The lid closes the tub of a robotic mower that stands in the rain. 3,000 a year. Datum: the tub's rim plane and centre; x across, y lengthwise.

- Tub rim: 244 x 340 mm outside, corners R40; opening 227 x 323 mm.
- Seal: 3 mm sponge cord in a 2.1 mm deep groove in the rim.
- Ten 3.5 mm screws from above, at (±122.8, 0 and ±78.75) and (±46, ±170.8).
- Four 4.2 mm screws at (±114, ±162) pass up through the lid into the shell, whose bosses end 2.5 mm above the rim.
- Two M16 panel sockets, fitted from inside, at (±58, -20), and a 13 mm vent membrane at (0, -100).
- Cables below reach 16 mm above the rim; others cross 27 mm above it.
- Tyres turn beside it from x = ±129.
- It must lift straight off.

The lid has to seal a long rim, clear the cables and come up between the wheels. I mould it in ASA, which stands sun and rain.

Pressed flat on the rim, the lid squeezes the 3 mm cord to 2.1 mm, or by 30 %. A spigot 3 mm deep drops into the opening and centres it. The flange is 2.5 mm thick, which also fills the space under the shell's bosses.

The middle rises to 25 mm. Its 2.5 mm roof leaves 22.5 mm inside, over the cables at 16 mm, and stays under those at 27 mm. Ribs 1.6 mm thick and 5.5 mm deep cross the roof in both directions and stiffen it round the sockets.

The ears for the lid's own screws are small, 7.6 mm wide, and those at the sides end at x = 126.6. That leaves 2.4 mm to the tyres, so the lid comes off with the wheels in place.

The model, in CadQuery:

```python
"""Lid. X and Y start at the tub's centre, but Z starts at the ground: the rim's plane is at Z = 121."""

import math
import cadquery as cq

BOTH = (1, -1)
DRAFT = 1.0
WALL = 2.5
CORNER_R = 1.2
RIB_R = 0.6
BIG_CLEAR = 4.8
MID_CLEAR = 4.2
WHEELBASE = 157.5
AXLE_Y = WHEELBASE / 2
TUB_HALF_X = 116
TUB_HALF_Y = 164
TUB_CORNER = 34
RIM_Z = 121
RIM_OUT = 6
EAR_OUT = 6.8  # the lid and its screws come off between the wheels
LID_SCREWS = [(s * (TUB_HALF_X + EAR_OUT), y) for s in BOTH for y in (-AXLE_Y, 0, AXLE_Y)] + [(s * 46, e * (TUB_HALF_Y + EAR_OUT)) for s in BOTH for e in BOTH]
SHELL_SCREWS = [(s * 114, e * 162) for s in BOTH for e in BOTH]
EAR_D = 7.6
SHELL_EAR_D = 12
LID_TOP = 146
LID_VENT = (0, -100)
SOCKETS = [(-58, -20), (58, -20)]
SOCKET_THREAD = 16


def holes(points, d, z):
    """Cutters for round holes through the wall: d across at z, narrowing downward by the draft."""
    return cq.Workplane(origin=(0, 0, z)).pushPoints(points).circle(d / 2).extrude(-WALL, taper=DRAFT)


def blend_roots(body, z, radius):
    """Rounds the seam around the opening in the level face at z."""
    face = body.faces("|Z").filter(lambda f: abs(f.Center().z - z) < 0.01).val()
    return body.newObject(face.innerWires()[0].Edges()).fillet(radius)


def block(x, y, width, length, z0, z1, draft=DRAFT):
    """A drafted block: width by length at z0, narrowing toward z1."""
    return cq.Workplane(origin=(x, y, z0)).rect(width, length).extrude(z1 - z0, taper=draft)


def tub_block(*rows):
    """The tub's outline, grown by so much at each of two heights."""
    (grow, z), (last, top) = rows
    plan = (
        cq.Sketch()
        .rect(2 * (TUB_HALF_X + grow), 2 * (TUB_HALF_Y + grow))
        .vertices()
        .fillet(TUB_CORNER + grow)
    )
    angle = math.degrees(math.atan2(grow - last, abs(top - z)))
    return cq.Workplane(origin=(0, 0, z)).placeSketch(plan).extrude(top - z, taper=angle)


def ear(x, y, d, z0, z1):
    """A round ear at the rim, with a neck toward the wall, full size at z0."""
    inward = cq.Vector(
        max(min(x, TUB_HALF_X - TUB_CORNER), TUB_CORNER - TUB_HALF_X) - x,
        max(min(y, TUB_HALF_Y - TUB_CORNER), TUB_CORNER - TUB_HALF_Y) - y,
        0,
    ).normalized()
    neck = 8
    return (
        cq.Workplane(cq.Plane(origin=(x, y, z0), xDir=inward, normal=(0, 0, 1)))
        .moveTo(0, d / 2)
        .threePointArc((-d / 2, 0), (0, -d / 2))
        .lineTo(neck, -d / 2)
        .lineTo(neck, d / 2)
        .close()
        .extrude(z1 - z0, taper=1.5)
    )


def lid_room():
    room = tub_block((-5, RIM_Z - 3), (-8.6, LID_TOP - WALL)).faces(">Z").edges().fillet(5)
    for x in (-36, 36):
        room = room.cut(block(x, 0, 1.6, 2 * TUB_HALF_Y, LID_TOP - 1, LID_TOP - 8, 0.6))
    for y in (-60, 0, 115):
        room = room.cut(block(0, y, 2 * TUB_HALF_X, 1.6, LID_TOP - 1, LID_TOP - 8, 0.6))

    # the ribs' roots, without the outline of the ceiling
    def at_rib_root(edge):
        c = edge.Center()
        return c.z > LID_TOP - WALL - 0.01 and abs(c.x) < TUB_HALF_X - 15 and abs(c.y) < TUB_HALF_Y - 15

    return room.edges("|X or |Y").filter(at_rib_root).fillet(RIB_R)


lid = tub_block((-2.9, RIM_Z + 0.5), (-6.1, LID_TOP)).faces(">Z").edges().fillet(5 + WALL)
lid = lid.union(tub_block((RIM_OUT, RIM_Z), (RIM_OUT - 0.1, RIM_Z + WALL)))
lid = blend_roots(lid, RIM_Z + WALL, CORNER_R)
lid = lid.union(tub_block((-2.8, RIM_Z), (-3.3, RIM_Z - 3)))  # spigot
lid = blend_roots(lid, RIM_Z, RIB_R)

# Ears for the lid's and the shell's screws
for points, d in ((LID_SCREWS, EAR_D), (SHELL_SCREWS, SHELL_EAR_D)):
    for x, y in points:
        lid = lid.union(ear(x, y, d, RIM_Z, RIM_Z + WALL))

lid = (
    lid.cut(lid_room())
    .cut(holes(LID_SCREWS, MID_CLEAR + 0.2, RIM_Z + WALL))
    .cut(holes(SHELL_SCREWS, BIG_CLEAR + 0.3, RIM_Z + WALL))
    .cut(holes(SOCKETS, SOCKET_THREAD + 0.3, LID_TOP))
    .cut(holes([LID_VENT], 5, LID_TOP))
)

result = lid
```
